A home sensor on a steered wheel has to look up at a cam, and something must hold it under the steering plate. The sensor is M12 × 1 with 38 mm of thread and a 4 mm lock nut; it stands 96 mm from the steering axis with its face 2 mm above the plate's underside, in a cut-out of 14 mm radius, and the plate offers two M4 threads at 77.5 mm radius, 5.5 mm either side of the sensor's radial line. The fork's flank runs square to that line at 71 mm from the axis, the only load is the sensor and its lead on a vehicle that shakes, and 500 are wanted a year.

The sensor's height must be adjustable and then stay put, so it screws into the bracket itself and the nut locks it from below. That wants real thread length: the arm is 6 mm thick, six turns of the M12 × 1, which a bent sheet wouldn't give. At this volume I mill the piece from an aluminium block and paint it.

It is an L. The foot, 12 mm long and 14 high, bears on the plate's underside, and the arm runs out from its lower end, rounded at 11 mm radius about the sensor. The foot ends 72 mm from the steering axis, 1 mm clear of the fork. Two M4 screws go up through it, with their heads sunk 4.5 mm, so they don't stick out below.

The part in CadQuery (millimetres):

```python
"""Sensor bracket. The origin is on the sensor's axis at the arm's underside; +X points away from the steering axis, and the plate's underside is at z = 14."""

import cadquery as cq

CLEAR = {2: 2.4, 3: 3.4, 4: 4.5, 5: 5.5, 6: 6.6, 8: 9}  # ISO 273 medium
COUNTERBORE = {4: 8, 5: 10, 6: 11, 8: 14}
SENSOR_D = 12
BRACKET_W, BRACKET_H, BRACKET_ARM, BRACKET_BACK, BRACKET_FOOT = 22, 14, 6, 24, 12
BRACKET_HOLES, BRACKET_SINK = [(-18.5, -5.5), (-18.5, 5.5)], 4.5

above_arm = (
    cq.Workplane("XY")
    .box(2 * BRACKET_BACK, 2 * BRACKET_W, BRACKET_H, centered=(False, True, False))
    .translate((BRACKET_FOOT - BRACKET_BACK, 0, BRACKET_ARM))
)

bracket = (
    cq.Workplane("XY")
    .moveTo(0, -BRACKET_W / 2)
    .threePointArc((BRACKET_W / 2, 0), (0, BRACKET_W / 2))
    .lineTo(-BRACKET_BACK, BRACKET_W / 2)
    .lineTo(-BRACKET_BACK, -BRACKET_W / 2)
    .close()
    .extrude(BRACKET_H)
    .edges("|Z and <X")
    .fillet(1)
    .cut(above_arm)
    .faces("<Z")
    .workplane(origin=(0, 0, 0))
    .hole(SENSOR_D)
    .pushPoints(BRACKET_HOLES)
    .cboreHole(CLEAR[4], COUNTERBORE[4], BRACKET_SINK)
)

result = bracket
```
